- This ring frames the hatch on top of a robotic mower and bridges the step between hatch and cover. 60,000 a year.
- Datum: the ground under the drive axle; x toward the tail, z up, mm.
- Cover below: a dome, on its centre line 198 high at x -118, 212 at x 40 and 196 at x 261. It falls 31 toward y 170, but rises into an arch over each wheel, which adds up to 2.3 under the ring's outer edge, at (0, ±77). It has 3.9 mm holes at (-108, 0), (-71, ±59), (27, ±68), (137, ±65) and (236, ±40), which end about 6 under its face. Its opening round the hatch is an oval from x -97 to 245, 116 wide.
- Hatch and hinge cover inside: together an oval from x -91 to 239, 104 wide, with their face at z 214 in front, 218 in the middle and 207 behind. The underside of the hatch's finger recess, at x -92, must come to rest at z 203.
- Stop button behind: its cap starts at x 268.5 on the centre line and at x 258.5 at y ±41, and a step ahead of it is 191.5 high. The ring moves 6 toward it in a collision.
- Weather, sun and hands; no other load.

Hatch and cover differ in height by up to 16 mm, so the ring is a sloping band, 26 mm wide at the nose and 21 mm at the tail. It is moulded in ASA for the sun. A solid band would sink and warp, so it is hollow underneath, with a lip 2.2 mm thick that drops to z 199 beside the hatch.

The foot floats 0.2 mm over the cover, so that the pegs set the fit and not the long edge. Nine pegs, 4.08 mm at the root, press into the 3.9 mm holes. Their tails stand out 3.5 mm below and are melted to heads, which leaves the face free of screws.

The tail ends at x 261. After 6 mm of travel, 1.5 mm is left to the stop button's cap. A small block on the front lip, with its top at z 203, is the hatch's rest.

Staggered dots, 0.55 mm high at the nose, cover the slope as far as x 170, where they have faded to 0.3 mm. The tail is plain.

The model, in build123d:

```python
"""Trim ring."""

import math
from bisect import bisect
from functools import cache
from itertools import accumulate
from build123d import *

THIN = 2.5
DRAFT = 1
PEG = 4
PEG_TAIL = 3.5
SPINE = [(-215, 154), (-183, 173), (-153, 186), (-119, 198), (-80, 207), (-30, 211), (40, 212), (120, 210), (200, 204), (257, 197), (300, 191), (335, 186), (380, 179)]
FALL, FALL_Y = 31, 170
ARCH_TOP = [(0, 162), (60, 187), (100, 205.5), (125, 217), (145, 224), (165, 228), (200, 230)]
ARCH_R, ARCH_BLEND = 113, 38
STEPS = 3  # multiplies the number of sections in each stretch of an oval
RING_OVAL = (-118, 261, 77, 69, 84, 74)
HATCH_OVAL = (-92, 240, 53, 50, 58, 57)
HATCH_SPINE = [(-100, 214), (-40, 217), (40, 218), (120, 216), (180, 212.5), (245, 206.5)]
HATCH_CROWN = 2.6
RING_LIP_Z = 199
RING_DOTS, RING_DOT = 3, 0.55  # rows, height of the largest
NOTCH_FLOOR = 205.5
RING_PEGS = (0, 14, 26, 35, 47)  # sections of the oval


def spline(table):
    """The natural cubic through rows (t, value), as a function of t."""
    t, v = zip(*table)
    h = [b - a for a, b in zip(t, t[1:])]
    lead, rest = [0.0], [0.0]
    for i in range(1, len(h)):
        pivot = 2 * (h[i - 1] + h[i]) - h[i - 1] * lead[-1]
        rest.append((6 * ((v[i + 1] - v[i]) / h[i] - (v[i] - v[i - 1]) / h[i - 1]) - h[i - 1] * rest[-1]) / pivot)
        lead.append(h[i] / pivot)
    bend = [0.0] * len(t)
    for i in range(len(h) - 1, 0, -1):
        bend[i] = rest[i] - lead[i] * bend[i + 1]

    def value(s):
        i = min(max(bisect(t, s) - 1, 0), len(h) - 1)
        b = (s - t[i]) / h[i]
        a = 1 - b
        return a * v[i] + b * v[i + 1] + ((a ** 3 - a) * bend[i] + (b ** 3 - b) * bend[i + 1]) * h[i] ** 2 / 6
    return value


def run_of(points):
    return [0, *accumulate(math.dist(a, b) for a, b in zip(points, points[1:]))]


def round_the_body(rows, knots, across, nose=True):
    """Rows that describe one side, as a smooth function that meets its mirror image. across: the columns that are y."""
    flip = lambda row: [-v if k in across else v for k, v in enumerate(row)]
    table = [*((-t, flip(r)) for t, r in zip(knots[:0:-1], rows[:0:-1]) if nose), *zip(knots, rows), *((2 * knots[-1] - t, flip(r)) for t, r in zip(knots[-2::-1], rows[-2::-1]))]
    columns = [spline([(t, r[k]) for t, r in table]) for k in range(len(rows[0]))]
    return lambda t: [c(t) for c in columns]


def outward(rail):
    """Level unit vectors that point out of a rail, which runs from nose to tail on the +y side."""
    ways = [Vector(a.Y - b.Y, b.X - a.X, 0).normalized() for a, b in zip(rail, rail[2:])]
    return [Vector(-1, 0, 0), *ways, Vector(1, 0, 0)]


def shifted(rail, out=0.0, up=0.0, z=None):
    """A rail moved outward and up; z sets its height, as a number or a function of x and y."""
    points = [p + way * out for p, way in zip(rail, outward(rail))]
    return [Vector(p.X, p.Y, up + (p.Z if z is None else z(p.X, p.Y) if callable(z) else z)) for p in points]


def between(a, b, share):
    return [p + (q - p) * share for p, q in zip(a, b)]


def eased(rails, setbacks):
    """Bands between rails, with each corner rounded over its setback."""
    bands, start = [], rails[0]
    for before, corner, after, back in zip(rails, rails[1:], rails[2:], setbacks):
        reach = [min(back, 0.45 * (a - c).length, 0.45 * (b - c).length) for a, c, b in zip(before, corner, after)]
        into, out = ([c + (p - c).normalized() * r for p, c, r in zip(side, corner, reach)] for side in (before, after))
        bands += [[start, into], [into, between(between(into, out, 0.5), corner, 0.5), out]] if back else [[start, corner]]
        start = out
    return [*bands, [start, rails[-1]]]


def lofted(bands, knots, caps=()):
    """The solid inside a set of bands, each lofted through its rails on both sides of the body; caps are level rails that close it."""
    def edge(rail):
        ends = [Vector(0, rail[1].Y / (knots[1] - knots[0]), 0), Vector(0, -rail[-2].Y / (knots[-1] - knots[-2]), 0)]
        return Edge.make_spline(rail, ends, parameters=list(knots), scale=False)
    faces = [Shell.make_loft([Wire([edge(r)]) for r in band], len(band) == 2).faces()[0] for band in bands]
    faces += [f.mirror(Plane.XZ) for f in faces]
    faces += [Face(Wire([edge(r), edge(r).mirror(Plane.XZ)])) for r in caps]
    return Solid(Shell(faces))


def walled(outer, inner, knots):
    """A wall between outer and inner bands."""
    return lofted([*outer, *inner, [outer[0][0], inner[0][0]], [outer[-1][-1], inner[-1][-1]]], knots)


def oval(sizes, grow=0.0):
    """A rail round a tapering oval: a quarter ellipse, a straight, a quarter ellipse."""
    front, rear, wide, narrow, nose, tail = sizes
    counts = [n * STEPS for n in (7, 6, 5)]
    turns = [[math.pi / 2 * k / n for k in range(n + 1)] for n in counts]
    plan = [(front + nose * (1 - math.cos(t)), math.sin(t)) for t in turns[0]]
    plan += [(front + nose + (rear - tail - front - nose) * k / counts[1], 1) for k in range(1, counts[1])]
    plan += [(rear - tail * (1 - math.sin(t)), math.cos(t)) for t in turns[2]]
    taper = lambda x: wide + (narrow - wide) * ((x - front - nose) / (rear - tail - front - nose)) ** 2
    return shifted([Vector(x, round(y * taper(x), 9), 0) for x, y in plan], grow)


def both_sides(points):
    return [*points, *((p[0], -p[1], *p[2:]) for p in points if p[1])]


def outline(points, radius=0.0, grow=0.0):
    """A level polygon with round corners."""
    face = Face(Wire.make_polygon(points))
    face = face.fillet_2d(radius, face.vertices()) if radius else face
    return Face(face.outer_wire().offset_2d(grow, Kind.INTERSECTION)) if grow else face


def oblong(x0, x1, y0, y1, radius=0.0):
    return outline([(x0, y0), (x1, y0), (x1, y1), (x0, y1)], radius)


def prism(face, root, tip, draft=DRAFT):
    """A level outline drawn from height root to height tip; it narrows by the draft on the way."""
    way = Vector(0, 0, tip - root)
    solid = Solid.extrude(Pos(0, 0, root) * face, way)
    sides = [f for f in solid.faces() if f.bounding_box().size.Z > 0.01]
    return solid.draft(sides, Plane((0, 0, root), z_dir=way), draft) if draft else solid


def block(x0, x1, y0, y1, root, tip, draft=0.0, radius=0.0):
    return prism(oblong(x0, x1, y0, y1, radius), root, tip, draft)


def rod(start, way, length, d, draft=0.0):
    """A round of diameter d at its start, which narrows by the draft."""
    plane = Plane(start, z_dir=way)
    return Solid.make_cone(d / 2, d / 2 - length * math.tan(math.radians(draft)), length, plane) if draft else Solid.make_cylinder(d / 2, length, plane)


def peg(x, y, root, seat, d):
    """A peg that points down; its tail stands out of the seat, to be heat-staked."""
    return rod((x, y, root), (0, 0, -1), root - seat + PEG_TAIL, d, 0.55)


def stud(point, normal, height):
    """A low round dot on a surface."""
    r, root = 2.4 * height, -0.6
    dome = Edge.make_spline([(0, 0, height), (r, 0, 0), (r + 0.5, 0, root)], [(1, 0, 0), (0.5, 0, -0.8)])
    section = Face(Wire([dome, *Wire.make_polygon([(r + 0.5, 0, root), (0, 0, root), (0, 0, height)], close=False).edges()]))
    return Plane(point, z_dir=normal).location * Rot(0, 0, 40) * Solid.revolve(section, 360, Axis.Z)


spine, arch_top, hatch_spine = spline(SPINE), spline(ARCH_TOP), spline(HATCH_SPINE)


def cover_z(x, y):
    dome = spine(x) - FALL * (y / FALL_Y) ** 2
    arch = arch_top(abs(y)) - x ** 2 / (2 * ARCH_R) - x ** 4 / (8 * ARCH_R ** 3)
    overlap = max(1 - abs(dome - arch) / ARCH_BLEND, 0)
    return max(dome, arch) + ARCH_BLEND * overlap ** 3 / 6


def hatch_z(x, y):
    return hatch_spine(x) - HATCH_CROWN * (y / HATCH_OVAL[3]) ** 2


@cache
def ring_rails():
    """Foot, crest, inner edge and lip of the trim ring."""
    inner = shifted(oval(HATCH_OVAL), z=hatch_z)
    return [shifted(oval(RING_OVAL), up=1.2, z=cover_z), shifted(inner, 4, 0.2), inner, shifted(inner, -0.4, z=RING_LIP_Z)]


RING_KNOTS = run_of([tuple(p) for p in oval(HATCH_OVAL, 10)])


def peg_seat(x, y):
    return round(cover_z(x, y)) - 6


def ring_pegs():
    middle = between(oval(HATCH_OVAL, 4), oval(RING_OVAL), 0.55)
    return both_sides([(round(middle[k].X), round(middle[k].Y)) for k in RING_PEGS])


def ring_dots():
    """Staggered dots on the ring's slope, largest at the nose."""
    foot, crest = ring_rails()[:2]
    run = run_of([tuple(p) for p in between(foot, crest, 0.5)])
    low, high = (round_the_body([tuple(p) for p in rail], run, (1,)) for rail in (foot, crest))
    dots = []
    for column in range(-33, 34):
        t = column * 9.5
        a, b = Vector(low(t)), Vector(high(t))
        normal = (b - a).cross(Vector(low(t + 1)) + Vector(high(t + 1)) - a - b).normalized()
        for row in range(RING_DOTS - column % 2):
            dots.append(stud(a + (b - a) * (0.2 + 0.25 * (row + column % 2 / 2)), normal, RING_DOT * (1 - abs(column) / 70)))
    return dots


foot, crest, inner, lip = ring_rails()
sole = shifted(between(foot, crest, 0.3), up=0.2, z=cover_z)
under = [shifted(foot, -0.02, 0.2, cover_z), sole, shifted(inner, 2.6, -2.6), shifted(lip, 2.2)]
with BuildPart() as ring:
    add(walled(eased([foot, crest, inner, lip], (1.8, 0)), eased(under, (0, 2)), RING_KNOTS), clean=False)
    add(ring_dots(), clean=False)
    add(block(HATCH_OVAL[0] - 0.5, HATCH_OVAL[0] + 4, -5, 5, RING_LIP_Z + 0.1, NOTCH_FLOOR - THIN, DRAFT), clean=False)  # the hatch's rest
    for x, y in ring_pegs():
        face = ring.part.find_intersection_points(Axis((x, y, 240), (0, 0, -1)))[0][0]
        add(peg(x, y, face.Z - 1.6, peg_seat(x, y), PEG + 0.08), clean=False)

result = ring.part
```
